- Closes the lowest part of a press column's open back, and holds the gland through which the mains cable enters.
- All sizes in mm; x from the column's middle, seen from the front, and heights from the floor.
- It stands on a base plate, top at 643.4, between two side plates whose inner faces are 364.6 apart. Its outer face is flush with their rear edges.
- A removable sheet cover lies against those edges. Its lower edge is at 705.
- Cable gland: M25, thread 12 long, 33 hexagon outside, nut 6 thick inside; centre at x 68, height 678.
- A fitter works on the mains switch above it, through the opened back.
- Load: the pull of a 12 mm cable. Indoor dust.
- Quantity: 150 a year.

The fitter needs the back open as far down as possible, so this is a low sill and not a full rear wall. It ends at 710 mm, which puts 5 mm of plate behind the cover's lower edge and closes the gap to dust. That makes it 66.6 mm high.

The gland's hexagon reaches 19 mm from its centre. It stays 8 mm below the cover, so the cover comes off with the cable in place, and a spanner has 15 mm above the base.

The gland's 12 mm thread must pass the plate and a 6 mm nut, so the plate may be 6 mm thick at most. I use 4.76 mm S235, laser-cut with a 25.5 mm hole. It is welded to the base and both side plates, and painted with them.

The model, in build123d:

```python
"""Rear plate. A low sill that carries the mains gland."""

from build123d import *

UP = Rot(0, 0, 0)
stand_top = 618
frame_w = 390
side_t = 12.7
inner_w = frame_w - 2 * side_t
base_t = 25.4
base_top = stand_top + base_t
rear_plate_t = 4.76
rear_plate_top = 710
mains_at = (68, 678)
mains_thread = 25


def disc(d, z0, z1, places=(UP,), mode=Mode.ADD):
    with Locations(*[p * Pos(0, 0, (z0 + z1) / 2) for p in places]):
        Cylinder(d / 2, z1 - z0, mode=mode)


def slab(w, h, z0, z1, r=0, places=(UP,), mode=Mode.ADD):
    with BuildSketch(*[Plane(p).offset(z0) for p in places]) as shape:
        RectangleRounded(w, h, r) if r else Rectangle(w, h)
    extrude(shape.sketch, z1 - z0, mode=mode)


def drill(places, d, depth):
    """Holes from each place, against its z."""
    disc(d, -depth, 0, places, Mode.SUBTRACT)


def cross_plate(top, t):
    """Adds an upright plate between the side plates, from the base up; it is drawn flat, with y for the height."""
    slab(inner_w, top - base_top, -t, 0, places=[Pos(0, (top + base_top) / 2)])


with BuildPart() as part:
    cross_plate(rear_plate_top, rear_plate_t)
    drill([Pos(*mains_at)], mains_thread + 0.5, rear_plate_t)  # gland M25

result = part.part
```
